At the front of a robot's welding torch, one part joins neck, gas nozzle and contact tip. It carries 350 A to the tip, guides the wire and lets the shielding gas out into the nozzle.

Zero is the neck's front face; + is toward the weld.
- Neck: copper, 18 mm outside, tapped M12 to 21 mm deep.
- Nozzle insulator: threaded M16 inside, from +3 to +25. Its rear skirt reaches back over the neck with a 19 mm bore.
- Contact tip: M6 stem, 7 mm long, seated at +52.
- A 4 mm wire liner comes through the neck and ends at +45. Gas flows round it.

Gas has to leave ahead of the insulator and behind the tip. Tips are changed daily, so the part must be held while one is unscrewed. It runs hot, close to the arc. 1,500 a year for new torches.

Everything lies on one axis, so this is a turned part. Brass C360 threads well and conducts; copper would carry the heat better but is slow to thread.

An 18 mm collar, 3 mm thick, seats on the neck's face and passes most of the current there, beside the M12 stud. Ahead of it come the M16 thread and a 12 mm nose up to the tip. Reliefs of 9.6 and 13.2 mm let both outside threads end cleanly.

The 5 mm bore leaves 7 mm² round the liner for gas. Two crossed 2.5 mm holes, at +30 and +34, give four outlets with 20 mm² together, so they don't throttle it. Setting them 4 mm apart keeps their cuts out of one section: 76 mm² of brass remains, or 4.6 A/mm² at 350 A. Heating there is to be tested.

The last 12 mm is tapped M6. Flats 10 mm across and 10 mm long take the spanner at the tip.

CAD program (build123d, mm):

```python
"""Tip holder."""

from functools import cache
from build123d import *

LEAD = 0.5  # lead-in chamfer
NECK_D = 18
TIP_SEAT = 52
HOLDER_STUD, HOLDER_COLLAR, INSULATOR_END = 18, 3, 25  # M12 into the neck, M16 into the nozzle's insulator
TIP_FLATS = (10, 10)


def on_x(x, y=0, z=0, way=1):
    return Plane((x, y, z), x_dir=(0, 1, 0), z_dir=(way, 0, 0))


def on_y(y, x=0, z=0, way=1):
    return Plane((x, y, z), x_dir=(1, 0, 0), z_dir=(0, way, 0))


def on_z(z, x=0, y=0, way=1):
    return Plane((x, y, z), x_dir=(1, 0, 0), z_dir=(0, 0, way))


CUT = Mode.SUBTRACT


def polygon(points, plane=Plane.XY):
    return plane * Face(Wire.make_polygon([(*p, 0) for p in points]))


def prism(points, plane, height, mode=Mode.ADD):
    extrude(polygon(points, plane), height, dir=plane.z_dir, mode=mode)


def turned(profile, plane=Plane.XY, mode=Mode.ADD):
    """Revolves (radius, height) points about the plane's normal."""
    revolve(plane * polygon(profile, Plane.XZ), Axis(plane.origin, plane.z_dir), mode=mode)


def rod(d, z0, z1, plane=Plane.XY, mode=Mode.ADD, bore=0):
    turned([(bore / 2, z0), (d / 2, z0), (d / 2, z1), (bore / 2, z1)], plane, mode)


def block(x0, x1, y0, y1, z0, z1, mode=Mode.ADD):
    prism([(x0, y0), (x1, y0), (x1, y1), (x0, y1)], on_z(z0), z1 - z0, mode)


def stepped(start, *steps, inside=False, lead=LEAD):
    """One side of a turned piece from (diameter, up to height) steps, with a lead-in on each free edge."""
    way, points, z0 = -1 if inside else 1, [], start
    for k, (d, z1) in enumerate(steps):
        first = k == 0 or way * (d - steps[k - 1][0]) > 3 * lead
        last = k == len(steps) - 1 or way * (d - steps[k + 1][0]) > 3 * lead
        points += [(d / 2 - way * lead, z0), (d / 2, z0 + lead)] if first else [(d / 2, z0)]
        points += [(d / 2, z1 - lead), (d / 2 - way * lead, z1)] if last else [(d / 2, z1)]
        z0 = z1
    return points


def section_of(outside, inside=None):
    return outside + (inside[::-1] if inside else [(0, outside[-1][1]), (0, outside[0][1])])


TIP_HOLDER = (stepped(-HOLDER_STUD, (12, 0), (NECK_D, HOLDER_COLLAR), (16, INSULATOR_END), (12, TIP_SEAT)), [(2.5, -HOLDER_STUD), (2.5, TIP_SEAT - 12), (3, TIP_SEAT - 12), (3, TIP_SEAT)])
GAS_HOLE = 2.5
GAS_HOLE_Z = 30
THREAD_RELIEFS = [(13.2, HOLDER_COLLAR, HOLDER_COLLAR + 4), (9.6, -3.5, 0)]


def spanner_flats(across, z0, z1):
    for side in (-1, 1):
        block(*sorted((side * across / 2, side * across)), -across, across, z0, z1, CUT)


@cache
def make_tip_holder():
    with BuildPart() as part:
        turned(section_of(*TIP_HOLDER))
        for size, z0, z1 in THREAD_RELIEFS:
            rod(NECK_D, z0, z1, mode=CUT, bore=size)
        for plane in (on_x(0, z=GAS_HOLE_Z), on_y(0, z=GAS_HOLE_Z + 4)):
            rod(GAS_HOLE, -10, 10, plane, CUT)
        spanner_flats(TIP_FLATS[0], TIP_SEAT - TIP_FLATS[1], TIP_SEAT)
    return part.part


result = make_tip_holder()
```
